The tool flange of a small robot finds its home position when something on its back breaks a light beam. We need that something, 150 a year.

Datum: the flange's axis and its back face; the wrist lies behind.

- Flange: Ø44, with an M2.5 thread in the back face, 19 mm from the axis.
- Light barrier: a fixed fork on the wrist, with prongs 6 mm wide. Its slot is open between 22.6 and 27.6 mm from the axis. The prongs' tips are 2.8 mm behind the back face and the slot's floor is at 10.8 mm. The beam crosses close to the tips.
- A fixed plate passes 25 mm from the axis, so nothing may reach that far as the flange turns.

No load. The part turns at up to 100°/s in a dry room and must pass the fork without touching it.

Only 2.4 mm lies between the fork's inner prong and the fixed plate, so the vane has to be thin. I use 0.5 mm stainless sheet, laser-cut and bent once; it blocks light and needs no paint that would add thickness.

A foot lies flat on the flange and stands out past its edge, from 16 to 24 mm from the axis, with a 2.9 mm hole at 19. Its outer end turns up into the vane, whose faces are 23.5 and 24 mm from the axis. As it turns, that clears the inner prong's corners by 0.7 mm. The vane is 7 mm wide, so its corners swing at 24.25 mm and miss the plate by 0.75 mm.

The vane stands 7.5 mm high. It enters the fork by 4.7 mm, past the beam, and stops 3.3 mm short of the slot's floor.

The bend is 0.5 mm inside, and the corners are rounded at 1 mm. With a single screw, the fitter sets the flag square before tightening it.

The part in CadQuery (millimetres):

```python
"""Tool flag. Lies on the back of the flange, along x; its vane breaks the tool sensor's beam."""

import cadquery as cq

CLEARANCE = {2.5: 2.9, 3: 3.4, 4: 4.5, 5: 5.5, 6: 6.6}
FLAG_R = 24
FLAG_ROOT = 16
FLAG_WIDTH = 7
FLAG_VANE = 7.5
FLAG_T = 0.5
FLAG_SCREW_R = 19

inner = FLAG_R - FLAG_T
flag = (
    cq.Workplane("XZ")
    .moveTo(FLAG_ROOT, 0)
    .lineTo(FLAG_R - 2 * FLAG_T, 0)
    .tangentArcPoint((FLAG_R, 2 * FLAG_T), relative=False)
    .lineTo(FLAG_R, FLAG_VANE)
    .lineTo(inner, FLAG_VANE)
    .lineTo(inner, 2 * FLAG_T)
    .tangentArcPoint((inner - FLAG_T, FLAG_T), relative=False)
    .lineTo(FLAG_ROOT, FLAG_T)
    .close()
    .extrude(FLAG_WIDTH / 2, both=True)
    .edges("(|X and >Z) or (|Z and <X)")
    .fillet(2 * FLAG_T)
)
screw_hole = cq.Workplane("XY").center(FLAG_SCREW_R, 0).circle(CLEARANCE[2.5] / 2).extrude(FLAG_T)

result = flag.cut(screw_hole)
```
